A shaft has to carry torque along a robot's forearm, from a gear wheel at the elbow to a reducer at the wrist. Another shaft, 30 mm across, turns inside it at a different speed.

Zero is the floor of the reducer's socket; distances run back toward the elbow.

- Socket: 40 mm bore, 32 mm deep, with a keyway. The shaft is fixed here.
- Lip seals for a 40 mm shaft run at 52 to 59 mm and at 1,172 to 1,179 mm.
- Wheel: 40 mm bore with a keyway, from 1,181 to 1,209 mm. The shaft must be free to slide in it as the arm warms up. The next wheel begins at 1,210 mm.

The keys are 6 x 4 x 18 mm, in line with each other. Peak torque is 32 N m at up to 2,700 rpm, and the shaft must not whirl. 300 a year.

Torque hardly matters here: 32 N m gives about 4 MPa. Whirling and the shaft inside decide the section. I saw it from drawn C45 precision tube and grind the outside, which leaves a 32 mm bore and a 4 mm wall. The inner shaft has 1 mm of air all round.

On supports 1.17 m apart, its first bending frequency is 1.57 x √(15,280 / 3.55) / 1.17² = 75 Hz, or 4,500 rpm, against 2,700 in use.

The tube is 1,207 mm long and ends 3 mm short of the next wheel. The front 32 mm are ground to 40.05 mm and pressed into the socket. The rest is ground to 39.96 mm, so it slides in the wheel and gives both seals a smooth track. A keyway is cut near each end, 2.5 mm deep, which leaves 1.5 mm of wall under the key.

Drawn C45 alone is too soft for the seals. At 2,700 rpm the tube's surface runs at 5.7 m/s, where a lip seal wants about 55 HRC, and drawn C45 has under 30; the lips would wear grooves in it and leak. So I have the tube induction-hardened to 55 HRC from 50 to 61 mm and from 1,170 to 1,181 mm, which is 2 mm past each seal on both sides and ends 3 mm short of the rear keyway. It is done before grinding and 1.2 mm deep: grinding takes about 0.5 mm off, and at least 0.5 mm of hard skin has to stay.

The ends have no lead-in, and both seals pass over the rear one. Cover it with a fitting cone and put a filler in the keyway, or the edges cut the lips.

CAD program (OpenSCAD, mm):

```openscad
// A4 tube. z runs from the elbow toward the wrist; the floor of the reducer's socket, the brief's zero, is at z = 1234.

$fn = 192;

FOREARM_LENGTH = 1700;
DRIVE_FIT = 0.05;  // interference where the fit alone holds: s6
SLIDE_FIT = 0.04;  // taken off a shaft that slides in its hub: f7

A4_OUT = 45;  // from the reducer's flange to its carrier's face

// DIN 6885-3
KEY_WIDTH = 6;
KEY_HEIGHT = 4;
KEY_LENGTH = 18;
KEY_SUNK = 2.5;

WRIST_ROOT = -455;  // from the wrist centre
A4_CARRIER = FOREARM_LENGTH + WRIST_ROOT - A4_OUT;

// of the drawn tube, before grinding
TUBE_SKIN = 0.5;
TUBE_WALL = 4.5;

d = 40;
rear = 27;
front = A4_CARRIER + 34;
rear_key = 41;
front_key = A4_CARRIER + 20;
seat = A4_CARRIER + 2;  // where the seat begins; behind it the tube is ground to slide
inside = d / 2 + TUBE_SKIN - TUBE_WALL;

// Its underside is x = 0, and it runs along z.
module key() {
    rotate([90, 0, 90])
        linear_extrude(KEY_HEIGHT)
            hull()
                for (side = [-1, 1])
                    translate([0, side * (KEY_LENGTH - KEY_WIDTH) / 2])
                        circle(d = KEY_WIDTH);
}

// For the lip seals, z = 53 to 64 and z = 1173 to 1184 are induction-hardened to 55 HRC, 1.2 deep, before grinding
difference() {
    rotate_extrude()
        polygon([
            [inside, rear],
            [(d - SLIDE_FIT) / 2, rear],
            [(d - SLIDE_FIT) / 2, seat],
            [(d + DRIVE_FIT) / 2, seat],
            [(d + DRIVE_FIT) / 2, front],
            [inside, front]
        ]);
    for (z = [rear_key, front_key])
        translate([d / 2 - KEY_SUNK, 0, z])
            key();
}
```
